Design the ring that joins a plain 25 mm h7 shaft to the balls of a flange-mounted bearing. The datum is the plane of the ball centres; "front" points away from the machine frame.

- Nine 7.938 mm balls on a 38.5 mm circle, 0.02 mm radial play.
- Rubber lips, 33.7 mm in bore, ride on the ring 6 mm either side and need 0.4 mm of stretch.
- A dirt disc with a 33.6 mm hole is pressed on from each end and must stop at 7 mm; its outer face is then at 9.5 mm.
- The ring is locked to the shaft from the front with a 3 mm hex key, reaching in radially past a housing face at 10.5 mm and about 30 mm radius.
- The ring tilts 3°; the frame is 16 mm behind.
- During assembly it is swung inside a 52 mm spherical seat.
- Loads: 7.85 kN radial, 1.57 kN thrust, shaft turning either way.
- 200,000 a year.

Two M6 × 0.75 set screws, 120° apart, lock the shaft whichever way it turns. Their axis is 14.3 mm in front, where the key clears the housing face even at 3° of tilt.

At 4 N·m each presses with about 3.3 kN on some 3.2 mm of thread, or roughly 70 MPa in shear. The threads therefore stay soft. The ring is turned from 100Cr6 tube, induction hardened only round the raceway, then ground.

The front end stops at 19.8 mm. With a 0.7 mm chamfer its corner lies 25.6 mm from the centre and passes inside the 26 mm seat radius; a sharp corner would rub. The back end, at 14.3 mm, clears the frame by 0.9 mm when tilted.

The 33.7 mm land gives the dirt discs a 0.1 mm press fit. The raised 34.1 mm middle stretches the lips by 0.4 mm, and its steps at 7 mm stop the discs. The steps are bevelled to lead the lips on.

CAD program (FreeCAD, mm):

```python
"""Inner ring."""

import math

import FreeCAD as App
import Part
from FreeCAD import Vector

BORE = 25
LAND_D, INNER_BACK, INNER_FRONT, INNER_CHAMFER = 33.7, -14.3, 19.8, 0.7
TRACK_D, TRACK_Z = 34.1, 7  # raised middle: the lips ride on it, and its steps stop the slingers
BALL_D = 7.938
PITCH_D = 38.5
RACE_R, RADIAL_PLAY = 0.52 * BALL_D, 0.02
SCREW_D = 6
SCREW_Z, SCREW_ANGLE, SCREW_SPREAD = INNER_FRONT - 5.5, -21, 120
INNER_RACE = (PITCH_D - BALL_D - RADIAL_PLAY / 2) / 2 + RACE_R  # radius at which the raceway's arc is centred


def radial(angle):
    """A direction that points away from the shaft's axis."""
    return Vector(math.cos(math.radians(angle)), math.sin(math.radians(angle)), 0)


SCREW_WAYS = [radial(angle) for angle in (SCREW_ANGLE, SCREW_ANGLE - SCREW_SPREAD)]
STEP = (TRACK_D - LAND_D) / 2  # bevelled, to lead the lips on
TRACK = [(LAND_D / 2, -TRACK_Z), (TRACK_D / 2, STEP - TRACK_Z), (TRACK_D / 2, TRACK_Z - STEP), (LAND_D / 2, TRACK_Z)]

section = [
    (BORE / 2 + INNER_CHAMFER, INNER_BACK),
    (LAND_D / 2 - INNER_CHAMFER, INNER_BACK),
    (LAND_D / 2, INNER_BACK + INNER_CHAMFER),
    *TRACK,
    (LAND_D / 2, INNER_FRONT - INNER_CHAMFER),
    (LAND_D / 2 - INNER_CHAMFER, INNER_FRONT),
    (BORE / 2 + INNER_CHAMFER, INNER_FRONT),
    (BORE / 2, INNER_FRONT - INNER_CHAMFER),
    (BORE / 2, INNER_BACK + INNER_CHAMFER),
]
points = [Vector(r, 0, z) for r, z in section]
profile = Part.Face(Part.makePolygon(points + points[:1]))
ring = profile.revolve(Vector(0, 0, 0), Vector(0, 0, 1), 360)

ring = ring.cut(Part.makeTorus(INNER_RACE, RACE_R))
for way in SCREW_WAYS:
    ring = ring.cut(Part.makeCylinder(SCREW_D / 2, LAND_D, Vector(0, 0, SCREW_Z), way))

result = ring
Part.show(result)
```
